A control panel's electrics sit behind its face under a removable rear cover, and the cables have to stay put when that cover comes off. This part closes the box from below and carries the cable entries. The datum is the middle of the face's back, level with the cover's lower edge. Inside, the cover is 657 mm long and 56 mm deep. The face reaches 27 mm below the datum, and two M5 screws come through it 17 mm down and 300 mm to either side. Cables enter from below through four M12 glands, 28 mm behind the face, at 255 mm left and 120, 160 and 200 mm right. Three M4 press-in earth studs sit in the same row, at 295, 215 and 180 mm left, and need 4 mm holes. A cable may be tugged by hand. The panel is used indoors, and 40 are made a year.

If the entries were in the cover, every repair would mean disconnecting cables. So the floor belongs to the face: an angle whose short leg is clamped by the face's own lower screws, while the cover simply goes over it.

It is laser-cut from 1.5 mm 5052 and bent once. The metal sheet also gives the earth studs a common conductor. The leg is 27 mm long and ends flush with the face, with two 5.5 mm holes for the M5 screws.

The floor is 656 mm long and 55.5 mm deep. Seen from above, that keeps it 0.5 mm inside the cover at each end and at the back, so the lid slides on freely.

The gland holes are 12.5 mm and lie halfway back, with room for a nut and a spanner on both sides. Glands and studs share one straight row.

The part in CadQuery (millimetres):

```python
"""Gland plate."""

import cadquery as cq

GRID = 20
HALF = GRID / 2
CORNERS = [(-1, -1), (1, -1), (1, 1), (-1, 1)]
CLEAR = {2: 2.4, 3: 3.4, 4: 4.5, 5: 5.5, 8: 9}  # clearance holes, ISO 273 medium
SHEET = 1.5
BEND_R = 1.5
WINDOW_H = 250
FACE_H = WINDOW_H + 2 * GRID
FACE_FIX = [(i * 300, j * (WINDOW_H / 2 + HALF)) for i, j in CORNERS]
COVER_L, COVER_H, COVER_D = 660, 236, 57.5
STUD_HOLE = 4
GLAND_X, GLAND_DEEP, GLAND_HOLE = (-255, 120, 160, 200), 28, 12.5
EARTH_STUDS = {"frame": (-295, -1), "mains": (-215, 1), "cover": (-180, 1)}  # on the gland plate: place, and up or down

GLAND_PLATE = (COVER_L - 4, COVER_D - 2, (FACE_H - COVER_H) / 2)  # length, depth, and the leg that the face's lower screws hold
GLAND_PLATE_HOLES = [(x, GLAND_HOLE) for x in GLAND_X] + [(x, STUD_HOLE) for x, side in EARTH_STUDS.values()]
GLAND_PLATE_FIX = [(x, y + COVER_H / 2) for x, y in FACE_FIX if y < 0]


def make_gland_plate():
    """The floor of the electrics' box, which stays on the face with all cables when the cover is off"""
    length, deep, leg = GLAND_PLATE
    bend = SHEET + BEND_R
    plate = (
        cq.Workplane("YZ")
        .moveTo(0, -leg)
        .lineTo(0, -BEND_R)
        .tangentArcPoint((bend, SHEET), relative=False)
        .lineTo(deep, SHEET)
        .lineTo(deep, 0)
        .lineTo(bend, 0)
        .tangentArcPoint((SHEET, -BEND_R), relative=False)
        .lineTo(SHEET, -leg)
        .close()
        .extrude(length / 2, both=True)
    )
    for x, d in GLAND_PLATE_HOLES:
        plate = plate.cut(cq.Workplane("XY").center(x, GLAND_DEEP).circle(d / 2).extrude(SHEET))
    fixings = cq.Workplane("XZ").pushPoints(GLAND_PLATE_FIX).circle(CLEAR[5] / 2).extrude(-SHEET)
    return plate.cut(fixings)


result = make_gland_plate()
```
